Rear end of a servo motor, with its wiring room. Datum: the stator tube's rear end, z rearward, y up. The tube has a 101 mm bore, 8 mm deep, and a 1.7 mm notch at radius 51.5 mm, -45° from x. A 97 x 2 mm O-ring seals its bore. Four M5 rods at x ±30, y ±49 reach z = 15 and pull 7.3 kN each. A 40 x 12 mm bearing starts at z = 5 and slides against a 3 mm wave spring. A 52.4 mm resolver starts at z = 24, with three M3 cleats at radius 30.2 mm; its 34.4 mm rotor comes up to 0.4 mm closer when hot. At z = 83 a feedback unit seats: 77.94 mm pilot, gasket, 3 mm dowel at radius 48 mm, 90°, and M5 screws at radius 47.2 mm, 30°, 150° and 270°. Two connectors stand on top at z = 54: x = 27.5 (29 mm hole, M2.5 on 29.4 mm square) and x = -22 (26 mm, 27 mm). A 52 x 21 mm rating plate lies on top, centred at x = 2, z = 14.5, on two 2 x 4 mm grooved pins 44 mm apart in x. Winding leads and an earth screw come inside. Body within 120 mm square; coolant outside; 1,000 a year.

The closed wiring room calls for a core, so this is a sand casting in A356, poured with the bearing wall upward and fed through the solid boss. The sides are milled to 108 mm square.

One 69 mm boss carries both bearing and resolver, which keeps them on one axis. The resolver's floor is relieved 1.5 mm deep over 37 mm, so its rotor stays free when hot.

Side walls are 6 mm. The top is 9.5 mm, so that the M2.5 threads stay blind and coolant can't follow them. The upper rods thread into that thick wall; the lower ones get cast pads. Each rod has about 10 mm of thread, twice its diameter.

The rear opening is 78 mm and takes the pilot. The gasket lies in a 0.8 mm recess, so the feedback unit seats metal to metal. Two 8 mm holes through the bearing wall pass the leads, and a lobe on the boss takes the M4 earth screw.

CAD program (FreeCAD, mm):

```python
"""Rear housing."""

import FreeCAD as App
import Part
from FreeCAD import Vector
from math import atan2, cos, hypot, radians, sin, sqrt, tan

PITCH = {2.5: 0.45, 3: 0.5, 4: 0.7, 5: 0.8, 6: 1.0}
DRILL_POINT, DRILL_PAST = 118, 3  # a tap drill goes three pitches past its thread
REAM_STOCK, REAM_PAST = 0.2, 0.5  # the drill before a reamer is so much thinner, and goes so much deeper
LEAD_IN = 0.5
SPIGOT_PLAY = 0.08
CORE_DRAFT = 2
CAST_R = 3
GASKET_GAP = 0.8
DOWEL = (3, 10, 6)
TUBE_DOWEL = (1.5, 6, 4.5)
FRAME, COLLAR_D, COLLAR_L = 108, 107.5, 4
REGISTER_D = 101
TUBE_DOWEL_R = 51.5
TUBE_DOWEL_ANGLE = -45
SPIGOT_L, SPIGOT_BORE = 7, 90
GROOVE_D = 97.8
GROOVE_W = 2.7
GROOVE_AT = 2.3
ROD_D, ROD_X, ROD_Y = 5, 30, 49
ROD_TAP = 13
ROD_SINK = 6
HOUSING_L = 83
HOUSING_R = 4
HOUSING_EDGE = 0.8
SIDE_WALL, TOP_WALL, END_WALL, OPENING_D = 6, 9.5, 8, 78  # the top wall keeps the receptacle screws blind
GASKET_RECESS_D = 88
REAR_BEARING, REAR_BEARING_AT = (17, 40, 12, 24.4), 5  # 6203
SPRING_FITTED = 3
BOSS_D, BOSS_END, BOSS_BORE, SEAT_DEPTH = 69, 28, 31, 4
SEAT_RELIEF_D, SEAT_RELIEF_L = 37, 1.5  # the seat's floor is recessed, so that the resolver's rotor runs free, cold and hot
PAD_W, PAD_L = 12, 12  # pads behind the tapped holes
EARTH_R, LEAD_HOLE, LEAD_R, LEAD_ANGLES = 31, 8, 40, (45, 74)  # the earth screw's thread stands 6 clear of the opening's rim
NAMEPLATE = (52, 21)
NAMEPLATE_X = 2
RIVET_SPAN = 44
RIVET_D = 2
RIVET_L = 4
NAMEPLATE_AT = COLLAR_L + NAMEPLATE[1] / 2
RESOLVER_D = 52.4
CLAMP_OFFSET = 4
CLAMP_R = RESOLVER_D / 2 + CLAMP_OFFSET
FLAT_ANGLE, LOBE_ANGLE, FOOT_CIRCLE = 30, 90, 94.4
DOWEL_R = 48
SHELL_18, SHELL_20 = (34.9, 27, 28.6, 24, 25.4, 26), (38.1, 29.4, 31.75, 27, 28.4, 29)
POWER_X, SIGNAL_X, RECEPTACLE_AT = 27.5, -22, 54


def polar(r, angle, *z):
    return (r * cos(radians(angle)), r * sin(radians(angle)), *z)


def ring_of(r, count, start=0):
    return [polar(r, start + k * 360 / count) for k in range(count)]


def grid_of(w, h):
    return [(sx * w / 2, sy * h / 2) for sx, sy in ((1, 1), (-1, 1), (-1, -1), (1, -1))]


RODS = grid_of(2 * ROD_X, 2 * ROD_Y)
FOOT_SCREWS = ring_of(FOOT_CIRCLE / 2, 3, FLAT_ANGLE)
RESOLVER_CLAMPS = ring_of(CLAMP_R, 3, LOBE_ANGLE)
LEAD_HOLES = [polar(LEAD_R, angle) for angle in LEAD_ANGLES]
TUBE_DOWEL_AT = polar(TUBE_DOWEL_R, TUBE_DOWEL_ANGLE)
FOOT_DOWEL = polar(DOWEL_R, LOBE_ANGLE)
RIVETS = [(side * RIVET_SPAN / 2, 0) for side in (-1, 1)]
FOOT_TAP = (5, 12)
CLAMP_TAP = (3, 8)
EARTH_TAP = (4, 9)
SHELL_TAP = (2.5, 5)
DOWEL_SEAT = (DOWEL[0], DOWEL[2])
TUBE_DOWEL_SEAT = (TUBE_DOWEL[0], TUBE_DOWEL[2])


def contour(*corners):
    """A turned outline as (diameter, z); a third number chamfers that corner."""
    points = []
    for k, (d, z, *chamfer_size) in enumerate(corners):
        if not chamfer_size:
            points.append((d, z))
            continue
        for to_d, to_z, *_ in (corners[k - 1], corners[(k + 1) % len(corners)]):
            share = chamfer_size[0] / hypot((to_d - d) / 2, to_z - z)
            points.append((d + (to_d - d) * share, z + (to_z - z) * share))
    return points


def turned(points):
    """The solid that an outline of (diameter, z) sweeps around the z axis."""
    corners = [Vector(d / 2, 0, z) for d, z in points]
    section = Part.Face(Part.makePolygon(corners + corners[:1]))
    return section.revolve(Vector(0, 0, 0), Vector(0, 0, 1), 360)


def band(bore, outside, start, end):
    return turned([(bore, start), (outside, start), (outside, end), (bore, end)])


def bore_room(points):
    """All that lies between an outline and the axis."""
    wall = points[points[0][1] == points[1][1]:len(points) - (points[-1][1] == points[-2][1])]
    return turned([(0, wall[0][1]), *wall, (0, wall[-1][1])])


def tapped(d, depth):
    """The room of a blind tapped hole under z = 0."""
    core, floor = d - PITCH[d], depth + DRILL_PAST * PITCH[d]
    tip = floor + core / 2 / tan(radians(DRILL_POINT / 2))
    return turned([(0, 0), (d, 0), (d, -depth), (core, -depth), (core, -floor), (0, -tip)])


def drilled(d, depth):
    """The room of a blind drilled hole under z = 0."""
    return turned([(0, 0), (d, 0), (d, -depth), (0, -depth - d / 2 / tan(radians(DRILL_POINT / 2)))])


def reamed(d, depth):
    """The room of a blind reamed hole under z = 0."""
    drill = drilled(round(d - REAM_STOCK, 1), depth + REAM_PAST)
    return drill.fuse(Part.makeCylinder(d / 2, depth, Vector(0, 0, -depth)))


def spigot_outline(shoulder, way):
    """A tube spigot from its end face back to its collar; way is the side on which it stands."""
    end, d = shoulder + way * SPIGOT_L, REGISTER_D - SPIGOT_PLAY
    return contour((SPIGOT_BORE, end), (d, end, LEAD_IN), (d, shoulder), (COLLAR_D, shoulder), (COLLAR_D, shoulder - way * COLLAR_L))


def spigot_groove(shoulder, way):
    return band(GROOVE_D, COLLAR_D, shoulder + way * GROOVE_AT, shoulder + way * (GROOVE_AT + GROOVE_W))


FROM_FRONT, FROM_TOP = 180, -90  # turns about x for holes that start on the front or on the top


def placed(shape, x, y, z, turn=0):
    return shape.rotated(Vector(0, 0, 0), Vector(1, 0, 0), turn).translated(Vector(x, y, z))


HOUSING_SEATS = [(POWER_X, SHELL_20), (SIGNAL_X, SHELL_18)]
HOUSING_SPIGOT = spigot_outline(0, -1)
SPRING_FLOOR = REAR_BEARING_AT + REAR_BEARING[2] + SPRING_FITTED
REAR_SEAT = contour((BOSS_D, COLLAR_L), (REAR_BEARING[1], COLLAR_L, LEAD_IN), (REAR_BEARING[1], SPRING_FLOOR), (BOSS_BORE, SPRING_FLOOR), (BOSS_BORE, BOSS_END))
RESOLVER_SEAT = contour((BOSS_D, BOSS_END), (RESOLVER_D, BOSS_END, 0.3), (RESOLVER_D, BOSS_END - SEAT_DEPTH), (SEAT_RELIEF_D, BOSS_END - SEAT_DEPTH),
                        (SEAT_RELIEF_D, BOSS_END - SEAT_DEPTH - SEAT_RELIEF_L), (BOSS_BORE, BOSS_END - SEAT_DEPTH - SEAT_RELIEF_L))
OPENING = contour((GASKET_RECESS_D, HOUSING_L), (GASKET_RECESS_D, HOUSING_L - GASKET_GAP), (OPENING_D, HOUSING_L - GASKET_GAP, LEAD_IN), (OPENING_D, HOUSING_L - END_WALL - 1))


def rounded_box(width, height, length, r, corner):
    """A box with its upright edges rounded."""
    box = Part.makePlane(width, height, corner).extrude(Vector(0, 0, length))
    return box.makeFillet(r, [e for e in box.Edges if e.BoundBox.ZLength > length / 2])


def boss_outline(z, inset):
    """Bearing and resolver boss with the earth screw's lobe, drawn in by inset."""
    r, lobe_r, neck_r = BOSS_D / 2, PAD_W / 2, 2 * CAST_R
    # centre of the upper neck radius, which touches both circles
    x = ((r + neck_r) ** 2 - (lobe_r + neck_r) ** 2 + EARTH_R ** 2) / (2 * EARTH_R)
    y = sqrt((r + neck_r) ** 2 - x ** 2)
    a, b = atan2(y, x), atan2(y, x - EARTH_R)
    r, lobe_r, neck_r = r - inset, lobe_r - inset, neck_r + inset
    boss_x, boss_y = r * cos(a), r * sin(a)
    lobe_x, lobe_y = EARTH_R + lobe_r * cos(b), lobe_r * sin(b)
    neck_x, neck_y = x - neck_r * cos((a + b) / 2), y - neck_r * sin((a + b) / 2)
    arcs = [
        Part.Arc(Vector(boss_x, boss_y, z), Vector(-r, 0, z), Vector(boss_x, -boss_y, z)),
        Part.Arc(Vector(boss_x, -boss_y, z), Vector(neck_x, -neck_y, z), Vector(lobe_x, -lobe_y, z)),
        Part.Arc(Vector(lobe_x, -lobe_y, z), Vector(EARTH_R + lobe_r, 0, z), Vector(lobe_x, lobe_y, z)),
        Part.Arc(Vector(lobe_x, lobe_y, z), Vector(neck_x, neck_y, z), Vector(boss_x, boss_y, z)),
    ]
    return Part.Wire([arc.toShape() for arc in arcs])


def foot_pad(angle, roof):
    """A round-nosed pad that hangs from the roof and runs outward into the wall."""
    nose, end, w = FOOT_CIRCLE / 2 + 0.5, FOOT_CIRCLE / 2 + 0.5 + 2 * PAD_W, PAD_W / 2
    arc = Part.Arc(Vector(nose, w, roof), Vector(nose - w, 0, roof), Vector(nose, -w, roof))
    sides = Part.makePolygon([Vector(nose, -w, roof), Vector(end, -w, roof), Vector(end, w, roof), Vector(nose, w, roof)])
    pad = Part.Face(Part.Wire([arc.toShape(), *sides.Edges])).extrude(Vector(0, 0, -PAD_L))
    return pad.rotated(Vector(0, 0, 0), Vector(0, 0, 1), angle)


def cut_and_blend(body, tools, r):
    """Cut the tools from a body and round the edges where their faces meet the body's."""
    cut = body.cut(tools)
    old = Part.makeCompound([e for shape in (body, *tools) for e in shape.Edges if not e.Degenerated])
    seams = []
    for e in cut.Edges:
        if e.Degenerated:
            continue
        middle = Part.Vertex(e.valueAt((e.FirstParameter + e.LastParameter) / 2))
        if old.distToShape(middle)[0] > 1e-3:
            seams.append(e)
    return cut.makeFillet(r, seams)


def wiring_cavity(stock=0):
    """The cored room of the rear housing; stock is left on the face of the resolver boss."""
    floor, roof, width = COLLAR_L + END_WALL, HOUSING_L - END_WALL, FRAME - 2 * SIDE_WALL
    cavity = rounded_box(width, FRAME - SIDE_WALL - TOP_WALL, roof - floor, CAST_R + 1, Vector(-width / 2, SIDE_WALL - FRAME / 2, floor))
    cavity = cavity.makeFillet(CAST_R, [e for e in cavity.Edges if e.BoundBox.ZLength < 0.1])
    # bearing and resolver boss with the earth screw's lobe
    top = BOSS_END + stock
    inset = (top - floor) * tan(radians(CORE_DRAFT))
    cavity = cavity.cut(Part.makeLoft([boss_outline(floor, 0), boss_outline(top, inset)], True, True))
    foot = [e for e in cavity.Edges
            if e.BoundBox.ZMax < floor + 0.1 and all(hypot(v.X, v.Y) < EARTH_R + PAD_W for v in e.Vertexes)]
    cavity = cavity.makeFillet(CAST_R, foot)
    # pads for the lower tie rods
    pads = [Part.makeCylinder(PAD_W / 2, PAD_L, Vector(x, y, floor)) for x, y in RODS[2:]]
    cavity = cut_and_blend(cavity, pads, CAST_R - 1)
    # pads for the foot screws
    pads = [foot_pad(FLAT_ANGLE + k * 120, roof) for k in range(3)]
    cavity = cut_and_blend(cavity, pads, CAST_R - 1)
    # the lowest pad has the soft corner of its blend on the -x side
    around = Part.makeBox(3 * PAD_W, 2 * PAD_W, 3 * PAD_L, Vector(-1.5 * PAD_W, -FRAME / 2, roof - 2 * PAD_L))
    lowest = cavity.common(around).mirror(Vector(0, 0, 0), Vector(1, 0, 0))
    return cavity.cut(around).fuse(lowest).removeSplitter()


housing = rounded_box(FRAME, FRAME, HOUSING_L - COLLAR_L, HOUSING_R, Vector(-FRAME / 2, -FRAME / 2, COLLAR_L))
housing = housing.makeChamfer(HOUSING_EDGE, [e for e in housing.Edges if e.BoundBox.ZMin > HOUSING_L - 0.1])
housing = housing.fuse(turned([*HOUSING_SPIGOT, (SPIGOT_BORE, COLLAR_L)])).removeSplitter()
housing = housing.cut(spigot_groove(0, -1))
housing = housing.cut(wiring_cavity())
for seat in (REAR_SEAT, RESOLVER_SEAT, OPENING):
    housing = housing.cut(bore_room(seat))
for x, y in LEAD_HOLES:
    housing = housing.cut(Part.makeCylinder(LEAD_HOLE / 2, END_WALL + CAST_R, Vector(x, y, COLLAR_L)))

rod_sink = Part.makeCone(0, ROD_SINK / 2, ROD_SINK / 2, Vector(0, 0, -ROD_SINK / 2))
for x, y in RODS:
    housing = housing.cut(placed(tapped(ROD_D, ROD_TAP), x, y, COLLAR_L, FROM_FRONT))
    housing = housing.cut(placed(rod_sink, x, y, COLLAR_L, FROM_FRONT))

holes = [placed(drilled(*TUBE_DOWEL_SEAT), *TUBE_DOWEL_AT, 0, FROM_FRONT)]
holes.append(placed(reamed(*DOWEL_SEAT), *FOOT_DOWEL, HOUSING_L))
for x, y in RIVETS:
    holes.append(placed(drilled(RIVET_D, RIVET_L + 1), NAMEPLATE_X + x, FRAME / 2, NAMEPLATE_AT - y, FROM_TOP))
for x, y in FOOT_SCREWS:
    holes.append(placed(tapped(*FOOT_TAP), x, y, HOUSING_L))
for x, y in RESOLVER_CLAMPS:
    holes.append(placed(tapped(*CLAMP_TAP), x, y, BOSS_END))
holes.append(placed(tapped(*EARTH_TAP), EARTH_R, 0, BOSS_END))
for x, (_, screws, *_, hole) in HOUSING_SEATS:
    holes.append(Part.makeCylinder(hole / 2, TOP_WALL + 1, Vector(x, FRAME / 2, RECEPTACLE_AT), Vector(0, -1, 0)))
    for dx, dz in grid_of(screws, screws):
        holes.append(placed(tapped(*SHELL_TAP), x + dx, FRAME / 2, RECEPTACLE_AT + dz, FROM_TOP))
for room in holes:
    housing = housing.cut(room)

result = housing
Part.show(result)
```
